- Carries a depth camera above a robot's lidar and keeps falling dirt out of the air slots below.
- Datum: robot centre, y forward.
- Stands on four posts tapped M3, at x = ±42, y = 24 and -43.
- Camera: 0.30 kg, centre of mass near y = 106. Its foot covers 63 mm across and y = 74 to 126, with one M6 thread at y = 102, screwed from below.
- No post can stand further forward, because the lidar looks out there. Its top is 9 mm below the post tops.
- Air slots in the deck: x = 20 to 38 on both sides, y = -36 to 6.
- The camera's picture must not shake visibly. 200 a year.

The camera hangs 82 mm ahead of the front posts, so stiffness matters more than strength. A flat 2 mm sheet of 5052, 92 mm wide, sees 2.9 N x 82 mm = 240 N mm, under 5 MPa across the post holes. The camera sinks roughly 0.25 mm, so no folded edge is needed, and none hangs down in front of the lidar.

The plate runs from y = -48 to 125. That supports the camera's foot almost to its front edge and roofs all the air slots, with 8 mm to spare at the sides.

It is laser-cut, then the four post holes are countersunk in a jig so that the M3 heads lie flush. The camera's hole is a plain 6.6 mm. The front corners have a 24 mm radius, the rear ones 4 mm. Tumbling takes off the burrs before black powder.

The part in CadQuery (millimetres):

```python
"""Camera plate."""

import cadquery as cq

THICK = 2
COUNTERSINK = 6.3
CLEAR = {2.5: 2.9, 3: 3.4, 4: 4.5, 5: 5.5, 6: 6.6}
POST_X = 42
POST_Y = (24, -43)
PLATE_W, PLATE_SPAN, PLATE_R = 92, (-48, 125), 24
CAMERA_SCREW_Y = 102
SIDES = (-1, 1)
POSTS = [(s * POST_X, y) for s in SIDES for y in POST_Y]


def camera_plate_blank():
    return (
        cq.Workplane("XY")
        .center(0, sum(PLATE_SPAN) / 2)
        .rect(PLATE_W, PLATE_SPAN[1] - PLATE_SPAN[0])
        .extrude(THICK)
        .edges("|Z and >Y")
        .fillet(PLATE_R)
        .edges("|Z and <Y")
        .fillet(4)
        .faces(">Z")
        .workplane(origin=(0, CAMERA_SCREW_Y, THICK))
        .hole(CLEAR[6])
    )


plate = (
    camera_plate_blank()
    .faces(">Z")
    .workplane(origin=(0, 0, THICK))
    .pushPoints(POSTS)
    .cskHole(CLEAR[3], COUNTERSINK, 90)
)

result = plate
```
